Anyone must be able to stop a robot mower by hitting this button with a hand, wherever the hand lands. It needs 6 mm of travel, outdoors; 20,000 a year.

It works in a well of the mower's shell, 98 x 46 mm at the floor. Datum: the middle of that floor, y to the rear, z up. The deck round the well is at z 19 and falls 0.134 per mm to the rear. Two guide bores at x ±30, y 0 run from z −6 (9.4 mm wide) to 16.5 (9.9 mm). A third at x 0, y 6 runs from z −36 (11.95 mm) to 16.5 (13.05 mm). Two springs, 17 mm outside, stand on the floor round the outer guides and are 23 mm long at rest; together they push 4 to 9 N. Washers with 4.2 mm screws below the outer guides hold the button in. It carries an 8 x 3 mm magnet at x 0, y −11, with its underside at z −4 at rest; a 12.2 mm hole in the floor lets the magnet and its post through.

A press at one end of a wide button tends to jam it, so the guide length decides the design. I make the button 96 x 44 mm, which leaves 1 mm round it, and put one long plunger in the deep bore. Pressed on a front corner, 52 mm from the plunger's axis, over 52.5 mm of guide, with a friction of 0.25, it loses 2 x 0.25 x 52 / 52.5 = 50 per cent of the force and still moves.

The plunger follows its bore's taper with 0.35 mm of play. The two outer stems are looser, at 0.6 mm, so they don't fight it; they take the screws. Crossed ribs, 1.3 mm thick, seat the springs.

PC-ABS takes blows, but sun makes the plain grade brittle, so this must be a UV-stabilised one. A moulded 2.2 mm shell with bevelled edges stands 9 mm proud of the deck. Its rim stops 6 mm above the floor, so a hard blow ends on the rim and not on the stems. The magnet sits in a pocket at the end of its own post. Carried up to the top, the root of this post would break through the front bevel, in a step about 4.5 mm wide and 0.4 mm high. So the post ends inside the skin, at z 28, and the bevel stays whole.

CAD program (CadQuery, mm):

```python
"""Stop button, in the mower's coordinates: the middle of the well's floor lies at x 0, y 54, z 208."""

import math
import cadquery as cq

WALL = 3
COVE = WALL / 2
BOSS_DRAFT = 0.6
SIDES = (1, -1)
RECESS_Z, RECESS_FALL = 234, 0.134
MAGNET_D = 8
MAGNET_H = 3
MAGNET_SEAT = 8.1
BUTTON_Y, BUTTON_W, BUTTON_L, BUTTON_PROUD, BUTTON_TRAVEL, BUTTON_WELL_Z = 54, 96, 44, 9, 6, 208
STEM_X = 30
STEM_D = 8.8
STEM_Z = 202
STEM_PILOT = 3.6
SPRING_SEAT_Z = 231
STOP_MAGNET_Y = 43
STOP_MAGNET_Z = 204
PLUNGER_Y, PLUNGER_D, PLUNGER_Z = 60, 11.6, 172  # the button's long, greased guide, which keeps it from cocking


def tan(degrees):
    return math.tan(math.radians(degrees))


def recess_z(y):
    return RECESS_Z - RECESS_FALL * y


def boss(x, y, root, tip, d):
    """A drafted boss, or a cored hole, that is d across at its tip."""
    height = abs(tip - root)
    return cq.Solid.makeCone(d / 2 + height * tan(BOSS_DRAFT), d / 2, height, cq.Vector(x, y, root), cq.Vector(0, 0, tip - root))


def pilot(x, y, mouth, floor, d):
    """A cored hole for a thread-forming screw."""
    return boss(x, y, mouth, floor, d - 2 * abs(floor - mouth) * tan(BOSS_DRAFT))


def rib(x, y, w, l, root, tip):
    """A drafted rib, w by l at its tip."""
    grown = 2 * abs(tip - root) * tan(BOSS_DRAFT)
    return (
        cq.Workplane("XY", origin=(x, y, tip))
        .rect(w, l)
        .workplane(offset=root - tip)
        .rect(w + grown, l + grown)
        .loft(ruled=True)
    )


BUTTON_FOOT = BUTTON_WELL_Z + BUTTON_TRAVEL


def button_form(t):
    """The stop button as one solid, t inside its skin."""

    def level(inset, drop):
        w, l, cut = BUTTON_W / 2 - inset, BUTTON_L / 2 - inset, 7 - inset * (2 - math.sqrt(2))
        right = [(w - cut, -l), (w, cut - l), (w, l - cut), (w - cut, l)]
        octagon = right + [(-x, y) for x, y in reversed(right)]
        return cq.Wire.makePolygon(
            [cq.Vector(x, BUTTON_Y + y, recess_z(BUTTON_Y + y) + BUTTON_PROUD - drop) for x, y in octagon],
            close=True,
        )

    return cq.Solid.makeLoft([level(t - 0.2, 34), level(t + 0.4, 4.5 + 0.5 * t), level(0.5 * t + 5.5, t)], True)


below_foot = cq.Workplane("XY", origin=(0, BUTTON_Y, BUTTON_FOOT)).rect(200, 200).extrude(-50)
above_top = (
    cq.Workplane(
        cq.Plane(
            origin=(0, BUTTON_Y, recess_z(BUTTON_Y) + BUTTON_PROUD),
            xDir=(1, 0, 0),
            normal=(0, RECESS_FALL, 1),
        )
    )
    .rect(200, 200)
    .extrude(50)
)

# the hollow skin, with coves in all its inside corners
mid_skin = button_form(1)
button = (
    cq.Workplane(obj=button_form(0))
    .cut(cq.Workplane(obj=button_form(2.2)))
    .cut(below_foot)
    .edges()
    .filter(lambda e: e.Center().z > BUTTON_FOOT + 0.1 and mid_skin.isInside(e.Center()))
    .fillet(COVE)
)

for s in SIDES:  # guide stems, with ribs that seat the springs
    button = (
        button.union(boss(s * STEM_X, BUTTON_Y, 245, STEM_Z, STEM_D))
        .union(rib(s * STEM_X, BUTTON_Y, 19, 1.3, 245, SPRING_SEAT_Z))
        .union(rib(s * STEM_X, BUTTON_Y, 1.3, 19, 245, SPRING_SEAT_Z))
    )

# the magnet's post ends inside the skin, clear of the front bevel
button = (
    button.union(boss(0, STOP_MAGNET_Y, 236, STOP_MAGNET_Z, MAGNET_D + 3.2))
    .union(boss(0, PLUNGER_Y, 245, PLUNGER_Z, PLUNGER_D))
    .cut(above_top)
)

for s in SIDES:
    button = button.cut(pilot(s * STEM_X, BUTTON_Y, STEM_Z, 233.2, STEM_PILOT))

magnet_seat = cq.Workplane("XY", origin=(0, STOP_MAGNET_Y, STOP_MAGNET_Z)).circle(MAGNET_SEAT / 2).extrude(MAGNET_H)
button = (
    button.cut(magnet_seat)
    .cut(boss(0, STOP_MAGNET_Y, STOP_MAGNET_Z, 234, 6.4))
    .cut(boss(0, PLUNGER_Y, PLUNGER_Z, 232.4, 7))
)

result = button
```
